- Takes the drive from a servo's motor pinion to the second gear, running free on a fixed 1.5 mm steel pin.
- Datum: pin axis, z = 0 at the underside of this gear's wheel; mm.
- Motor pinion: module 0.2, 9 teeth, 25°, shift +0.25, teeth 0.381 mm thick on the 1.8 mm pitch circle, centre distance 5.9, z −0.35 to 0.85. Reduction 50 to 9.
- Second gear's wheel: module 0.3, 34 teeth, 25°, shift −0.35, teeth 0.308 mm thick on the 10.2 mm pitch circle, centre distance 6.45, z 1.65 to 2.85. Reduction 34 to 9.
- Below: a fixed 3.2 mm boss round the pin, top at z 0.45, carries the gear.
- Above: the third gear's 3.0 mm hub rides on this gear at z 3.25.
- At stall: 0.009 N m, with 1.8 N at the wheel and 6.4 N at the pinion. About 4,200 rpm running free.
- Greased, −10 to 50 °C; 200,000 a year.

Speed is high and load is low, and the wheel's teeth are only module 0.2. Unfilled PA6 fills such teeth better than a glass-filled grade and is strong enough at 1.8 N. The pinion is the weaker end: at 6.4 N, with one tooth carrying over the second gear's 1.2 mm face, its roots bear about 30 MPa, against about 23 MPa in the wheel. Damp PA6 yields at about 45 MPa at room temperature and about 35 MPa at 50 °C, so a hot, damp gear has little in hand at stall; the first shots must be stalled in that state before the grade is settled. Wheel and pinion are one moulding, with both sets of teeth in the same mould half so that they run true to each other.

The wheel has 50 teeth and a 0.8 mm face. A dish 5.2 mm wide and 0.45 mm deep in its underside takes the fixed boss and the gate mark. That alone would leave 0.35 mm of web, so a 6.8 mm hub on top brings the web back to 0.8 mm. The hub ends at 1.25 mm, 0.4 mm under the second gear's wheel.

The 9-tooth pinion goes on up to 3.25 mm, where the third gear rides on it. The bore is 1.53 mm, for 0.03 mm of play on the pin.

CAD program (CadQuery, mm):

```python
"""First gear."""

import math
import cadquery as cq

LEAD_IN = 0.2
SECOND_CENTRES = 6.45
MOTOR_CENTRES = 5.9
STAGE_1 = (0.2, 9, 50, MOTOR_CENTRES, 0.04, 0.25, 0.2, 1.05)
STAGE_2 = (0.3, 9, 34, SECOND_CENTRES, 0.04, 0.35, 0.15, 1.0)
PRESSURE_ANGLE = 25
ROOT_CLEARANCE, ROOT_ROUND = 0.25, 0.45  # in modules
MIDDLE_PIN_D = 1.5
RUN_PLAY = 0.03
PIN_CHAMFER = 0.1
PASS_GAP = 0.4
GEAR1_Z, GEAR1_FACE, GEAR1_DISH_D, GEAR1_SEAT, GEAR1_HUB_D, GEAR1_HUB_H = 17.85, 0.8, 5.2, 0.45, 6.8, 1.25
GEAR2_FACE = 1.2
GEAR2_Z = GEAR1_Z + GEAR1_HUB_H + PASS_GAP
GEAR3_Z = GEAR2_Z + GEAR2_FACE + PASS_GAP
HOOD_TAPER = 15


def level(z):
    return cq.Workplane("XY", origin=(0, 0, z))


def polar(radius, angle):
    return radius * math.cos(math.radians(angle)), radius * math.sin(math.radians(angle))


def socket(diameter, depth, lead_in=LEAD_IN):
    """A hole along +z with a chamfered mouth, to be taken from a piece."""
    mouth = cq.Solid.makeCone(diameter / 2 + lead_in, diameter / 2, lead_in)
    return level(0).circle(diameter / 2).extrude(depth).union(cq.Workplane(obj=mouth))


def socket_down(diameter, depth, lead_in=LEAD_IN):
    """The same hole along -z."""
    return socket(diameter, depth, lead_in).rotate((0, 0, 0), (1, 0, 0), 180)


def gear_shift(stage, wheel):
    """Profile shift in modules. The wheel takes what the centre distance leaves."""
    module, small, large, centres, _, shift, _, _ = stage
    return centres / module - (small + large) / 2 - shift if wheel else shift


def gear_radii(stage, wheel):
    """Root and tip radius of a stage's pinion or wheel."""
    module, small, large, *_, addendum = stage
    pitch = module * ((large if wheel else small) / 2 + gear_shift(stage, wheel))
    return pitch - (1 + ROOT_CLEARANCE) * module, pitch + module * (1 if wheel else addendum)


def gear_outline(stage, wheel, toward, z=0):
    """Involute teeth with full round roots. A pinion turns a tooth, and a wheel a gap, toward its mate."""
    module, small, large, _, backlash, _, gain, _ = stage
    teeth, gain = (large, -gain) if wheel else (small, gain)
    root, tip = gear_radii(stage, wheel)
    alpha = math.radians(PRESSURE_ANGLE)
    base = module * teeth / 2 * math.cos(alpha)
    thickness = module * (math.pi / 2 + 2 * gear_shift(stage, wheel) * math.tan(alpha) + gain) - backlash / 2

    def half_angle(radius):
        roll = math.acos(min(base / radius, 1))
        return math.degrees(thickness / (module * teeth) + math.tan(alpha) - alpha - math.tan(roll) + roll)

    pitch, gullet = 360 / teeth, root + ROOT_ROUND * module
    foot = max(base, gullet)
    arcs = [(0, 0.45, 1)] if wheel else [(0, 0.1, 0.3), (0.3, 0.6, 1)]  # a pinion's flank is curved more, and takes two arcs

    def flank(middle, side, share):
        radius = foot + (tip - foot) * share
        return polar(radius, middle + side * half_angle(radius))

    outline = level(z).moveTo(*polar(gullet, toward + wheel / 2 * pitch - half_angle(foot)))
    for k in range(teeth):
        middle = toward + (k + wheel / 2) * pitch
        if foot > gullet:
            outline = outline.lineTo(*flank(middle, -1, 0))
        for _, halfway, end in arcs:
            outline = outline.threePointArc(flank(middle, -1, halfway), flank(middle, -1, end))
        outline = outline.threePointArc(polar(tip, middle), flank(middle, 1, 1))
        for start, halfway, _ in reversed(arcs):
            outline = outline.threePointArc(flank(middle, 1, halfway), flank(middle, 1, start))
        if foot > gullet:
            outline = outline.lineTo(*polar(gullet, middle + half_angle(foot)))
        outline = outline.threePointArc(
            polar(root, middle + pitch / 2), polar(gullet, middle + pitch - half_angle(foot))
        )
    return outline.close()


# Wheel of stage 1 and pinion of stage 2; the dish takes the middle pin's boss and the gate mark
height = GEAR3_Z - GEAR1_Z
hub = level(GEAR1_FACE).circle(GEAR1_HUB_D / 2).extrude(GEAR1_HUB_H - GEAR1_FACE, taper=HOOD_TAPER)
pinion = gear_outline(STAGE_2, False, 270, GEAR1_HUB_H).extrude(height - GEAR1_HUB_H)
dish = cq.Solid.makeCone(GEAR1_DISH_D / 2, (GEAR1_DISH_D - LEAD_IN) / 2, GEAR1_SEAT)

result = (
    gear_outline(STAGE_1, True, 270)
    .extrude(GEAR1_FACE)
    .union(hub)
    .union(pinion)
    .cut(cq.Workplane(obj=dish))
    .cut(socket_down(MIDDLE_PIN_D + RUN_PLAY, height, PIN_CHAMFER).translate((0, 0, height)))
)
```
